71,400 a year of the sliding contact at the back of a spring pin. It passes up to 0.9 A, in 1 ms pulses, from the pin's barrel to a gold-plated face, and the current should not take the way through the spring. Sizes in mm.

- Barrel: 0.42 inside; its rear end is a lip 0.04 thick with a 0.3 hole. The plunger must slide there without coming out.
- Face: 2.0 behind the barrel's end at rest, 0.8 at full travel. At rest the plunger must already be pressed in by 0.2.
- Spring: 0.38 outside, 0.07 wire, seated on the plunger's inner end. It pushes with 0.15 N at rest and 0.28 N in use. Its seat is 3.0 from the face.

On the way to the face it passes a 0.4 hole. Life is 100,000 strokes.

The spring's seat and the face fix the length at 3.0 mm. Hardened beryllium copper rod suits a small sliding contact; it is turned, ground at one end and gold plated.

The tail is 0.37 mm in diameter and 0.7 mm long, 0.05 mm under the barrel's bore. It is too big for the lip, so it stays in. A short cone leads to the 0.25 mm shaft, which slides through the lip's 0.3 mm hole and ends in a half-sphere on the face. At rest the cone stands 0.2 mm off the lip, which is the preload.

A loose tail could float in the bore and leave the spring to carry the current. So its inner end is ground at 15°. The spring, pushing on the slant, presses the tail against the barrel's wall with about 0.28 x tan 15° = 0.075 N in use, which keeps a short, direct path closed while it slides.

The model, in build123d:

```python
"""Rear plunger. z = 0 is the tail's inner end, where the spring seats; the round end meets the face at z = 3."""

from math import radians, tan
from build123d import *

FULL_STROKE = 1.2
PRELOAD = 0.2
BORE_D, PLAY = 0.55, 0.05  # the hole in which the barrel slides, and the play of each sliding fit as cut; about 0.03 when plated
BARREL_D = BORE_D - PLAY
WALL = 0.04
BARREL_BORE = BARREL_D - 2 * WALL
LIP_BORE = 0.3
REAR_SHAFT_D, TAIL_D = LIP_BORE - PLAY, BARREL_BORE - PLAY
TAIL_L, TAIL_CONE, BIAS = 0.7, 0.06, 15  # the spring tips the slanted tail against the barrel
REAR_GUIDE_L = 0.8
BARREL_Z = REAR_GUIDE_L + FULL_STROKE
REAR_L = BARREL_Z + WALL + PRELOAD + TAIL_CONE + TAIL_L
BIAS_PLANE = Plane((0, 0, TAIL_D / 2 * tan(radians(BIAS)))).rotated((0, BIAS, 0))


def turned(*profile):
    """A solid of revolution about z, from (diameter, z) corners."""
    ends = [(0, z) for d, z in (profile[-1], profile[0]) if d]
    with BuildPart() as solid:
        with BuildSketch(Plane.XZ):
            Polygon(*[(d / 2, z) for d, z in profile], *ends, align=None)
        revolve(axis=Axis.Z)
    return solid.part


def plunger(length, *tail):
    """A round-tipped shaft on a tail of this profile."""
    d = tail[-1][0]
    centre = length - d / 2
    with BuildPart() as pin:
        add(turned(*tail, (d, centre)))
        with Locations((0, 0, centre)):
            Sphere(d / 2)
    return pin.part


with BuildPart() as pin:
    add(plunger(REAR_L, (TAIL_D, 0), (TAIL_D, TAIL_L), (REAR_SHAFT_D, TAIL_L + TAIL_CONE)))
    split(bisect_by=BIAS_PLANE)

result = pin.part
```
